Each hand-driven slide of a torch holder moves by an M8 x 1.25 steel screw, and needs a nut that passes the push to an aluminium saddle; there are two slides, so 800 nuts a year. The saddle has a 16 mm bore square to the screws. From the screw's axis, the saddle starts 4.5 mm up the bore, its middle is at 13.5, and the other slide's nut comes from beyond that. On the opposite side the slide's floor is 7.5 mm from the axis. Normal load is 30 N, but somebody who winds the knob hard on its stop, with 1 N m, pushes with about 600 N. Dust gets in, and grease is rare.

If the thread were cut in the saddle, any error between screw and dovetail would bind, and worn threads would scrap the saddle. A loose barrel with a cross thread spares the saddle and takes up most of the error: it can turn and shift along its own axis until it suits the screw. Sideways it has only its 0.04 mm of play in the bore, so the screw's end bearing is bolted down last, with the saddle wound up close to it.

The barrel is 15.96 mm across, for an easy fit in the bore. Its top stops 13.2 mm above the screw's axis, 0.3 short of the saddle's middle, so the two nuts never touch. Its lower end is 6.5 mm below, 1 mm clear of the slide's floor. That leaves 8.7 mm inside the saddle, and 600 / (16 x 8.7) = 4.3 MPa on the aluminium as a mean. But the screw pushes 8.9 mm below the middle of that length and tips the barrel, so the peak, at the mouth of the bore, is 4.3 x (1 + 6 x 8.9 / 8.7) = 31 MPa. 6061-T6 yields at about 275 MPa, so the saddle bears it.

The M8 thread runs through the full 16 mm, two diameters long. Phosphor bronze runs on steel with little grease. It is turned from bar and cross-drilled, with 0.5 mm chamfers to start it in the bore. The screw keeps it in place.

The model, in OpenSCAD:

```openscad
// Slide nut.

$fn = 96;

RUN = 0.04;  // play of a running fit, off the shaft
LEAD_IN = 0.5;
SLIDE_D = 25;
SLIDE_GAP = 2;
NUT_D = 16;
NUT_END = 6.5;
SCREW_M = 8;

NUT_TOP = SLIDE_D / 2 + SLIDE_GAP / 2 - 0.3;

// A rod along z with both ends chamfered.
module chamfered_rod(d, z0, z1, c) {
    r = d / 2;
    rotate_extrude()
        polygon([
            [0, z0],
            [r - c, z0],
            [r, z0 + c],
            [r, z1 - c],
            [r - c, z1],
            [0, z1]
        ]);
}

module slide_nut_blank() {
    chamfered_rod(NUT_D - RUN, -NUT_END, NUT_TOP, LEAD_IN);
}

difference() {
    slide_nut_blank();
    rotate([0, 90, 0])
        cylinder(d = SCREW_M, h = 2 * NUT_D, center = true);
}
```
